This is the pressure tube of a pulling oil cylinder that balances a robot's shoulder; a 63 mm piston travels 198 mm in it. Each end sits in an 83 mm counterbore, 8 mm deep, in an aluminium end plate, and the two counterbore floors are 321 mm apart. One floor has an O-ring groove from 68 to 76 mm diameter. Tie rods clamp the plates onto the tube with 150 kN in all. Oil reaches 276 bar when warm, and a disc bursts at 400 bar. The piston's lip seal measures 64 mm across when free and has to enter without being cut. Gas vessels alongside leave a radius of 43 mm round the axis. Yearly need: 400.

Drawn S355 tube comes close to size, so only the ends are turned and both diameters ground. The bore is ground to 63 mm for the lip seal. The outside is ground to 82.94 mm along its whole length, which locates it in both counterbores and clears the gas vessels by 1.5 mm.

The 10 mm wall is set by the ends as much as by the oil. At 400 bar the hoop stress at the bore is 40 × (41.5² + 31.5²) / (41.5² − 31.5²) = 149 MPa. At the grooved end only about 955 mm² of face bears on the aluminium, so 150 kN presses with 157 MPa. A thinner wall would raise that fastest.

Each end of the bore opens in a 20° cone, 4 mm long, to 65.9 mm. That is wider than the free seal, so the lip is gathered in gently. With both ends alike, the tube can't be fitted the wrong way round.

The model, in build123d:

```python
"""Cylinder barrel."""

import math
from build123d import *

LEAD_IN, RING_LEAD_IN = 0.8, 2  # at 45 degrees, and at 30 where an O-ring enters
RUNNING = 0.06
THICK_PLATE = 50
HEAD_AT = 330
BARREL_D = 83
CYLINDER_D = 63
BARREL_SUNK = 8
SEAL_CONE_L, SEAL_CONE_ANGLE = 4, 20  # lead-in for the lip of the piston seal


def polar(r, angle):
    return r * math.cos(math.radians(angle)), r * math.sin(math.radians(angle))


ADD, CUT = Mode.ADD, Mode.SUBTRACT


def outline(plane, corners):
    """A sketch through corners (u, v), or (u, v, radius) where one is rounded."""
    with BuildSketch(plane) as sketch:
        Polygon(*[c[:2] for c in corners], align=None)
        for u, v, radius in (c for c in corners if len(c) == 3 and c[2]):
            fillet(sketch.vertices().sort_by_distance((u, v, 0))[0], radius)
    return sketch.sketch


def oblong(w, h, radius=0, u=0, v=0):
    return [(u + a * w / 2, v + b * h / 2, radius) for a, b in ((-1, -1), (1, -1), (1, 1), (-1, 1))]


def pear(plane, r0, distance, r1):
    """A sketch round two circles, the second at that distance along x."""
    angle = math.degrees(math.acos((r0 - r1) / distance))
    (u0, v0), (u1, v1) = polar(r0, angle), polar(r1, angle)
    with BuildSketch(plane) as sketch:
        with BuildLine():
            ThreePointArc((u0, v0), (-r0, 0), (u0, -v0))
            Line((u0, -v0), (distance + u1, -v1))
            ThreePointArc((distance + u1, -v1), (distance + r1, 0), (distance + u1, v1))
            Line((distance + u1, v1), (u0, v0))
        make_face()
    return sketch.sketch


def prism(plane, corners, height, mode=ADD, taper=0):
    extrude(outline(plane, corners), height, dir=plane.z_dir, taper=taper, mode=mode)


def turned(profile, plane=Plane.XY, mode=ADD):
    """Revolves corners (r, z) about the plane's normal."""
    revolve(outline(Plane(plane.origin, plane.x_dir, -plane.y_dir), profile), Axis(plane.origin, plane.z_dir), mode=mode)


def disc(d, z0, z1, plane=Plane.XY, mode=ADD, hole=0):
    turned([(hole / 2, z0), (d / 2, z0), (d / 2, z1), (hole / 2, z1)], plane, mode)


def lead_in(f):
    """Width of the chamfer at a bore's mouth, and its angle to the bore."""
    return (RING_LEAD_IN, 30) if f.sealed else (LEAD_IN, 45)


def pilot_hole(f):
    """Diameter and depth of the hole that is drilled before a tap or reamer."""
    return (round(f.d - f.pitch + 0.01, 1), f.depth + 2 * f.pitch) if f.kind == "tap" else (f.d - 0.3, f.depth + f.beyond)


def cutter(f):
    """What a feature takes away, about its own point."""
    r = f.d / 2
    with BuildPart() as part:
        if f.kind == "pad":
            prism(Plane.XY.rotated((0, 0, f.turn)), oblong(*f.size, r), f.above)
        elif f.kind == "key":
            extrude(pear(Plane(Rot(0, 0, f.turn + 90) * Pos(r - f.size[1] / 2, 0)), r, f.size[1] - f.d, r), f.above)
        elif f.kind == "bore" and f.mouth:
            disc(f.d, -f.depth, 0)
        elif f.kind == "bore":
            width, angle = lead_in(f)
            turned([(0, -f.depth), (r, -f.depth), (r, -width / math.tan(math.radians(angle))), (r + width, 0), (0, 0)])
        elif f.kind in ("tap", "ream"):
            d, depth = pilot_hole(f)
            turned([(0, -depth - 0.18 * d), *dict.fromkeys([(d / 2, -depth), (d / 2, -f.depth)]), (r, -f.depth), (r, 0), (0, 0)])
        elif f.kind == "drill":
            turned([(0, -f.depth - 0.18 * f.d), (r, -f.depth), *([(r, r - f.mouth / 2), (f.mouth / 2, 0)] if f.mouth else [(r, f.above)]), (0, f.above)])
        else:
            disc(f.d, 0, f.above, hole=f.inner)
    return part.part.solid()


def machine(features):
    for f in features:
        tool = cutter(f)
        add([place * tool for place in f.at.places()], mode=CUT, clean=False)


BARREL_AT = THICK_PLATE / 2 - BARREL_SUNK
BARREL_L = HEAD_AT + BARREL_SUNK - BARREL_AT


def shaft(z, *steps, bores=((0, 0),), edge=0.5):
    """The section of a turned piece that starts at z. Steps are (diameter, up to z), chamfered wherever they end in the open; bores are (diameter, from z)."""
    corners, sizes = [], [0, *(d for d, _ in steps), 0]
    start = z
    for before, (d, end), after in zip(sizes, steps, sizes[2:]):
        corners += [(d / 2 - edge, z), (d / 2, z + edge)] if d - before > 4 * edge else [(d / 2, z)]
        corners += [(d / 2, end - edge), (d / 2 - edge, end)] if d - after > 4 * edge else [(d / 2, end)]
        z = end
    starts = [start, *(s for _, s in bores[1:]), z]
    inside = [(d / 2, s) for k, (d, _) in enumerate(bores) for s in starts[k:k + 2]]
    if inside[0][0]:
        inside[:1] = [(inside[0][0] + edge, start), (inside[0][0], start + edge)]
    if inside[-1][0]:
        inside[-1:] = [(inside[-1][0], z - edge), (inside[-1][0] + edge, z)]
    return corners + inside[::-1]


SEAL_CONE = SEAL_CONE_L * math.tan(math.radians(SEAL_CONE_ANGLE))
BARREL = [*shaft(0, (BARREL_D - RUNNING, BARREL_L))[:-2], (CYLINDER_D / 2 + SEAL_CONE, BARREL_L), (CYLINDER_D / 2, BARREL_L - SEAL_CONE_L),
          (CYLINDER_D / 2, SEAL_CONE_L), (CYLINDER_D / 2 + SEAL_CONE, 0)]
profile = BARREL
features = ()
grooves = ()

with BuildPart() as part:
    turned(profile, Plane.XY.rotated((0, 0, 180)))
    for d, z0, z1 in grooves:
        disc(2 * d, z0, z1, Plane.XY.rotated((0, 0, 180)), CUT, d)
    machine(features)

result = part.part
```
